Design the piece that carries the LED and its collector lens on top of a microscope's lamp arm. Take heights from the arm's top face and positions from the light's axis.

The arm has a 32 mm light hole and M3 threads 30 mm to the left, right and rear. A filter drawer runs in a channel in the same face, 38.6 mm wide, from the front to 21 mm behind the axis. Your part is the channel's roof.

The lens is 33.9 mm across and 8 thick at the edge. Its flat face looks up, at 20.4, and its dome adds 2.1 mm below. A heat sink, 50 x 44 mm, lies at 38, with M3 screws 21.5 mm left and right. Under it hangs the LED's plate, 18 x 24 mm; its two wires arrive from the rear. The LED takes 9 W. A plastic cover surrounds everything; near the arm its inside is 35.6 mm from the axis. Annual quantity 1,000.

LED, lens and light hole share one axis, so I turn the part from 6061-T6 bar, with all its bores in line. Aluminium also leads some of the LED's heat down into the arm. It is anodised dark.

The flange is 70.6 mm across and 4 thick. That covers most of the drawer's channel, leaves 3.6 mm outside the screw holes and stays 0.3 mm inside the cover. Above it the body is 50 mm across, so the heads of the M3 screws sit clear of it.

The bore has three steps. The lowest is 30 mm, and the lens's dome rests on its upper edge. The next, 34 mm, centres the lens. The top one is 36 mm: the LED's plate reaches 15 mm from the axis at its corners, so 3 mm stays free.

That leaves a 7 mm wall under the heat sink. Its M3 threads run down the middle of the wall, with 2 mm of metal on each side. A 6 mm hole in the rear lets the wires in just below the LED.

The part in CadQuery (millimetres):

```python
"""Lamp tube."""

import cadquery as cq

LAMP_SCREWS = [(30, 0), (-30, 0), (0, 30)]
LAMP_H = 38
SINK_SCREWS = [(21.5, 0), (-21.5, 0)]
EDGE = 0.3

# half section as (radius, z), with its outside corners broken
outline = [
    (15 + EDGE, 0),
    (35.3 - EDGE, 0),
    (35.3, EDGE),
    (35.3, 4 - EDGE),
    (35.3 - EDGE, 4),
    (25, 4),
    (25, LAMP_H - EDGE),
    (25 - EDGE, LAMP_H),
    (18 + EDGE, LAMP_H),
    (18, LAMP_H - EDGE),
    (18, 22),
    (17 + EDGE, 22),
    (17, 22 - EDGE),
    (17, 12),
    (15 + EDGE, 12),
    (15, 12 - EDGE),
    (15, EDGE),
]

result = (
    cq.Workplane("XZ")
    .polyline(outline)
    .close()
    .revolve(360, (0, 0, 0), (0, 1, 0))
    # screw holes in the flange
    .copyWorkplane(cq.Workplane("XY", origin=(0, 0, 4)))
    .pushPoints(LAMP_SCREWS)
    .hole(3.4, 4)
    # screw holes in the top
    .copyWorkplane(cq.Workplane("XY", origin=(0, 0, LAMP_H)))
    .pushPoints(SINK_SCREWS)
    .hole(3, 9)
    # radial hole through the wall at +y
    .copyWorkplane(cq.Workplane("XZ", origin=(0, 25, LAMP_H - 6)))
    .circle(6 / 2)
    .cutBlind(9)
)
```
